A robot's column must turn 187° either way before it is stopped, so a loose part has to travel with it and then jam against the base. It runs on a step of the cast base, 348 mm in diameter, with a flat track around it out to 376 mm. Heights count from that track. A reducer flange turns 52 mm above, with screw heads 12 mm high on its underside. The column pushes with a damper 50 mm across and 70 long, 21 mm below the track and 243 mm from the axis, from either side, with up to 120 kN. One damper stands on each side of a post 66 mm wide, whose inner face passes 218 mm from the axis. Two ribs on the base stop the part; they reach out to a radius of 212 mm, and their tops lie 3 mm below the track. At a hit the rib's face and the damper's are parallel, each 16° off the centre line of what they squeeze. Rib positions can follow the part's width. It works dry, indoors; 300 a year.

The damper pushes further out than the rib supports, so the struck dog tries to twist away. I make the part a closed ring round the step, which takes that twist all the way round. It is 430 mm outside, 349 in the bore for 1 mm of play, and 35 thick, which leaves 5 mm under the reducer's screw heads.

The dog reaches out to 272 mm and hangs 48 mm below the track, so it overlaps both rib and damper. Its flanks lean 16° each way from a 54 mm waist. Each inner flank is therefore parallel to the opposite outer one, and a hit squeezes the dog squarely.

Ring and dog in one piece suit a sand casting, with 1.5° of draft. 42CrMo4, quenched and tempered, gives about 650 MPa; I estimate 430 at 120 kN, to be tested. The ring bends most at the inside corners between ring and dog: left sharp, they let the stress peak there, and the steel may crack in quenching. So they have radii of 8 mm at the ring's outer wall and 2 mm under the ring, where the ribs' tops leave only 3. Just 4 mm of flank lie between that wall and the dog's waist, so the 8 mm radius runs past the waist to the outer flank. The pattern maker blends the two radii where they meet. Only the bore and the sliding face are milled. Four 6.8 mm holes serve as tooling holes.

The model, in FreeCAD:

```python
"""Trailing stop."""

import math
import FreeCAD as App
import Part
from FreeCAD import Vector

DRAFT = 1.5
O, Y, Z = Vector(0, 0, 0), Vector(0, 1, 0), Vector(0, 0, 1)


def polar(radius, angle, z=0):
    return Vector(radius * math.cos(math.radians(angle)), radius * math.sin(math.radians(angle)), z)


def rod(diameter, start, end, way=Z, at=O):
    return Part.makeCylinder(diameter / 2, end - start, at + way * start, way)


def tapered(corners, height, angle=DRAFT):
    """Extrudes a counterclockwise outline downwards, with draft; its inner corners become cones."""
    inset = height * math.tan(math.radians(angle))
    count = len(corners)
    sides = [(corners[(i + 1) % count] - corners[i]).normalize() for i in range(count)]
    faces = [Part.Face(Part.makePolygon([*corners, corners[0]]))]
    feet, arcs = [], {}
    for i, corner in enumerate(corners):
        foot = corner - Z * height
        before, after = Z.cross(sides[i - 1]), Z.cross(sides[i])
        if sides[i - 1].cross(sides[i]).z > 0:
            feet.append([foot + (before + after) * (inset / (1 + before.dot(after)))])
        else:
            start, end = foot + before * inset, foot + after * inset
            middle = foot + (before + after).normalize() * inset
            feet.append([start, end])
            arcs[i] = Part.Arc(start, middle, end).toShape()
            turn = math.degrees(before.getAngle(after))
            faces.append(Part.makeLine(corner, end).revolve(corner, Z, turn))
    floor = []
    for i in range(count):
        start, end = feet[i - 1][-1], feet[i][0]
        faces.append(Part.Face(Part.makePolygon([corners[i - 1], corners[i], end, start, corners[i - 1]])))
        floor.append(Part.makeLine(start, end))
        if i in arcs:
            floor.append(arcs[i])
    faces.append(Part.Face(Part.Wire(floor)))
    return Part.Solid(Part.Shell(faces))


COLUMN_STOP = {"post": 66, "stud": 16, "toe": 16}
COLUMN_STOP_R = 243
BUFFERS = {8: (34, 28), 10: (50, 36), 16: (50, 70)}  # by their stud: diameter, height
TRACK_R, TRACK_Z, TRAIL_R, TRAIL_THICK = 174, 413, 215, 35
TRAIL_BORE = 2 * TRACK_R + 1
TRAIL_HOLES = [polar(203, a) for a in (-110, -40, 40, 110)]  # tooling holes
TRAIL_HOLE_D = 6.8
DOG_HEEL, DOG_WAIST, DOG_TIP, DOG_DEEP = 193, 217, 272, 83
DOG_CORNER, DOG_ROOT = 8, 2  # radii between ring and dog: at the ring's outer wall, and under the ring
BASE_LUG_TOP = TRACK_Z - 3


def dog_flank(x):
    """A point on the side of the trailing stop's dog, which lies along x."""
    toe = math.radians(COLUMN_STOP["toe"])
    beyond = BUFFERS[COLUMN_STOP["stud"]][1] + COLUMN_STOP["post"] / 2 * math.cos(toe) - COLUMN_STOP_R * math.sin(toe)
    return Vector(x, (DOG_WAIST + abs(x - DOG_WAIST)) * math.tan(toe) - beyond / math.cos(toe), 0)


def both_sides(half, z):
    """The corners of an outline about the dog's middle, from those on one side."""
    return [Vector(-p.x, p.y, z) for p in half] + [Vector(-p.x, -p.y, z) for p in half[::-1]]


def trailing_body():
    lean = math.tan(math.radians(DRAFT))
    grow = (TRACK_Z + TRAIL_THICK - BASE_LUG_TOP) * lean
    flank = [dog_flank(x) + Y * grow for x in (DOG_HEEL, DOG_WAIST, DOG_TIP)]
    along = (flank[2] - flank[1]).normalize()
    neck = [flank[1] + along * s - Y * 0.1 for s in (-20, 25)]  # leads the outer flanks straight into the ring
    heel = DOG_HEEL + (TRAIL_THICK + DOG_ROOT) * lean - DOG_ROOT
    aside = Y * (DOG_ROOT / math.cos(math.radians(COLUMN_STOP["toe"])))
    root = both_sides([dog_flank(x) + aside for x in (TRAIL_R - 1.5, heel)], -DOG_ROOT)
    # of the mitres at the heel's two corners
    meet = Vector(-heel - root[1].y * math.tan(math.radians(45 - COLUMN_STOP["toe"] / 2)), 0, -DOG_ROOT)

    body = Part.makeCone(TRAIL_R - TRAIL_THICK * lean, TRAIL_R, TRAIL_THICK)
    body = body.fuse(tapered(both_sides(neck, TRAIL_THICK), TRAIL_THICK)).removeSplitter()
    corners = [
        e for e in body.Edges
        if -TRAIL_R < e.CenterOfMass.x < -DOG_HEEL and 0.1 < e.CenterOfMass.z < TRAIL_THICK - 0.1
    ]
    body = body.makeFillet(DOG_CORNER, corners)
    body = body.fuse(tapered(both_sides(flank, TRAIL_THICK), DOG_DEEP)).removeSplitter()
    for a, b in zip(root, root[1:]):
        # a mitred wedge under the ring, hollowed along its lower edge to the radius there
        wedge = Part.Face(Part.makePolygon([a, b, meet, a])).extrude(Z * (DOG_ROOT + 1))
        edge = b - a
        length = edge.Length
        wedge = wedge.cut(rod(2 * DOG_ROOT + 0.1, -5, length + 5, edge * (1 / length), a))
        body = body.fuse(wedge).removeSplitter()
    return body


stop = trailing_body()
stop = stop.cut(rod(TRAIL_BORE, 0, TRAIL_THICK))
for at in TRAIL_HOLES:
    stop = stop.cut(rod(TRAIL_HOLE_D, 0, TRAIL_THICK, at=at))

result = stop.removeSplitter()
Part.show(result)
```
